In a child's hand exoskeleton, one part passes a steel band's 150 N push to four finger bars and travels 8 mm. Measure from the well's rear wall and the band's centre line, positive toward the little finger. The band is 8 mm wide, with two upright 2 mm pins 2.2 mm ahead of the wall at ±2 mm, reaching 2.8 mm above it.

The bars are 4.5 x 0.5 mm and lie about 1.3 to 2.2 mm above the well's floor, with 1.5 mm pins 6 to 7 mm ahead at −12.5, −3.2, 4.5 and 19.3 mm. They point −19, −7.5, 2.3 and 2.5° and swing ±5° about pivots 18 mm further on. The well runs from −20.2 to 24 mm between arched faces of 93.6 and 98.8 mm radius, centred at 5.5 mm, 94.9 mm below the band. Finger roots begin 17.5 mm ahead, with a free lane from 10 to 15 mm that ends at a screw post 23.8 mm ahead. The floor has a groove 6.5 mm wide under the band, for the feet of its pins, and one 2.8 mm wide and 1 mm deep in the lane. Build 30 a year.

Four bars that point different ways are pushed by a part that moves straight, so their pins wander sideways. For the index finger that is 8 × sin 19° = 2.6 mm, plus 3.1 mm for the swing. Each pin therefore stands in a cross slot 1.9 mm wide and 5.7 to 7.9 mm long, and each bar lies in a flat mouth 1.1 mm high.

The body is an arch 4.7 mm thick and 9.2 mm long, with 0.25 mm of play to floor and roof. It is printed in stainless steel 316L, since the arch, mouths and slots would take many milling set-ups. The band's pins enter two 2.25 mm holes by 2.55 mm. The mouths take part of the wall ahead of them and leave about 3.5 mm in all, so they press with 150 / (2 × 3.5) = 21 MPa.

The load is rarely central: the little finger alone pulls 19 mm off the band's line. A skid 2.4 mm wide and 15 mm long runs forward in the free lane and slides in a groove of the floor, to keep the part square.

The skid needs steel for that. If the little finger alone holds the push, each end of the skid takes 150 × 19 / 15 = 190 N. Its front 5.9 mm stand free, 2.4 mm thick and 5.8 mm high, and bend at 190 × 5.9 / (5.8 × 2.4² / 6) = 200 MPa. PA12 bears about 48 MPa, which would be reached with some 35 N on that finger. Printed 316L yields at about 450 MPa. It brings the part to 12 g, some 11 g more than in PA12. The running faces are smoothed after printing, and the slots greased, since stainless pins gall in dry stainless slots.

Steel in the part alone is not enough, since the floor is PA12. The skid stands only 0.8 mm deep in its groove, and presses on the groove's walls with up to 6 × 150 × 19 / (0.8 × 15²) = 95 MPa. The base's designer is therefore asked to line the groove over its whole 23 mm with a channel of phosphor bronze, 1 mm thick at the sides and 0.8 mm below, bonded 1.8 mm deep in the 2.4 mm floor and dressed flush with its arch. The groove in it keeps its size. Sides of 1.5 mm would touch the little finger's root as it swings. Beside that root the floor is cut lower, and backs only 0.9 mm of the channel. Even if it did so all along, the PA12 would bear 6 × 150 × 19 / (0.9 × 23²) = 36 MPa, which leaves room for the channel's own flexing. Without the channel, the groove gives way at some 75 N on that finger.

The model, in CadQuery:

```python
"""Coupler. Takes the band's push to the four drive bars. Each lies in a mouth, and its pin stands in a cross slot under the cover: a finger comes out without tools once that is off.
The skid runs in the base, in a groove to be lined with bronze, and keeps the coupler square: for that the part is printed in stainless steel 316L.
The base is the well's floor, and the cover its roof.
The origin lies 6.2 mm behind the well's rear wall and 0.45 mm above the middle of the band: x runs forward, y toward the little finger and z up."""

import math
import cadquery as cq

PLAY = 0.25  # running clearance on printed faces
LEAD = 0.3  # rise of the band channel's roof at its rear mouth
STROKE = 8  # of the band and the coupler
BAND_W = 8
BAND_T = 0.4
BAND_Z = -0.45
BAND_END = 10
BAND_PIN_X = 8.4
BAND_PIN_Y = 2
BAND_PIN_D = 2
ARCH_Y = 5.5
ARCH_Z = -95.3
DECK_R = 93.8
BASE_R = DECK_R - 0.2
WELL_Y = (-20.2, 24)
PIVOT_X = 30.2
SPREAD = 5
COUPLER_X, COUPLER_Z, COUPLER_MOUTH, SKID_Y, SKID_END = (6.4, 15.6), (0.05, 4.75), 1.1, (11, 13.4), 21.5
BLOCK_W = 9
BLADE_W = 4.5
MIDDLE_Z = 2.5
SLIDER_T = 0.5
BAR_PIN_X = -18
BAR_PIN_D = 1.5
FINGERS = {
    "index": (-14.8, -19, 6),
    "middle": (-6.8, -7.5, 4.5),
    "ring": (-0.2, 2.3, 0),
    "little": (9, 2.5, -5),
}
FAR = 60


def about(width, middle=0):
    return middle - width / 2, middle + width / 2


def brick(x, y, z):
    """A box between three pairs of limits."""
    return cq.Workplane("XY", origin=(x[0], y[0], z[0])).box(x[1] - x[0], y[1] - y[0], z[1] - z[0], centered=False)


def slot(length, width, z, place):
    """An oblong along y."""
    return cq.Workplane(cq.Plane(place)).workplane(offset=z[0]).slot2D(length, width, 90).extrude(z[1] - z[0])


def on_arch(x, angle, r=DECK_R):
    return cq.Location((x, ARCH_Y, ARCH_Z), (-angle, 0, 0)) * cq.Location((0, 0, r))


def arch_z(y, r):
    return ARCH_Z + math.sqrt(r**2 - (y - ARCH_Y) ** 2)


BAR_Z = MIDDLE_Z - SLIDER_T


def pivot_place(finger):
    angle, fan, upright = FINGERS[finger]
    place = on_arch(PIVOT_X, angle, DECK_R - BLOCK_W / 2 * math.sin(math.radians(abs(upright))))
    return place * cq.Location((0, 0, 0), (-upright, 0, 0)) * cq.Location((0, 0, 0), (0, 0, fan))


SKID_GROOVE = arch_z(sum(SKID_Y) / 2, BASE_R) - 1
COUPLER_Y = (WELL_Y[0] + PLAY, WELL_Y[1] - PLAY)
COUPLER_R = [DECK_R + z for z in COUPLER_Z]
BAR_PIN_Z = {"index": 0.9, "middle": 1.35, "ring": 0.9, "little": 0.5}  # the outer pins stand on the base; the inner ones on a floor, clear of the band pins' groove

coupler = (
    cq.Workplane("YZ", origin=(COUPLER_X[0], ARCH_Y, ARCH_Z))
    .circle(COUPLER_R[1])
    .circle(COUPLER_R[0])
    .extrude(COUPLER_X[1] - COUPLER_X[0])
    .intersect(brick((0, FAR), COUPLER_Y, about(FAR)))
)

under_cover = cq.Workplane("YZ", origin=(0, ARCH_Y, ARCH_Z)).circle(COUPLER_R[1]).extrude(FAR)
skid = brick((COUPLER_X[0], SKID_END), SKID_Y, (SKID_GROOVE + 0.2, 10)).intersect(under_cover)
coupler = coupler.union(skid)

for finger, (_, fan, _) in FINGERS.items():
    drift, swing = STROKE * math.sin(math.radians(fan)), abs(BAR_PIN_X) * math.sin(math.radians(SPREAD))
    place, wander = pivot_place(finger) * cq.Location((BAR_PIN_X, drift / 2, 0)), abs(drift) + 2 * swing
    floor = BAR_PIN_Z[finger] - 0.15 if finger in ("middle", "ring") else -FAR
    coupler = coupler.cut(slot(wander + BAR_PIN_D + 0.7, BAR_PIN_D + 0.4, (floor, FAR), place))
    bar_mouth = brick((-BLADE_W / 2 - 0.4, 8), about(wander + BLADE_W + 0.4), about(COUPLER_MOUTH, BAR_Z + SLIDER_T / 2))
    coupler = coupler.cut(bar_mouth.val().moved(place))

roof, mouth = BAND_Z + BAND_T / 2 + PLAY, BAND_PIN_X - BAND_PIN_D / 2
channel = (
    cq.Workplane("XZ")
    .polyline([(COUPLER_X[0], -FAR), (BAND_END + PLAY, -FAR), (BAND_END + PLAY, roof), (mouth, roof), (COUPLER_X[0], roof + LEAD)])
    .close()
    .extrude(BAND_W / 2 + PLAY, both=True)
)
band_pins = (
    cq.Workplane("XY")
    .pushPoints([(BAND_PIN_X, -BAND_PIN_Y), (BAND_PIN_X, BAND_PIN_Y)])
    .circle((BAND_PIN_D + PLAY) / 2)
    .extrude(FAR / 2, both=True)
)

result = coupler.cut(channel).cut(band_pins)
```
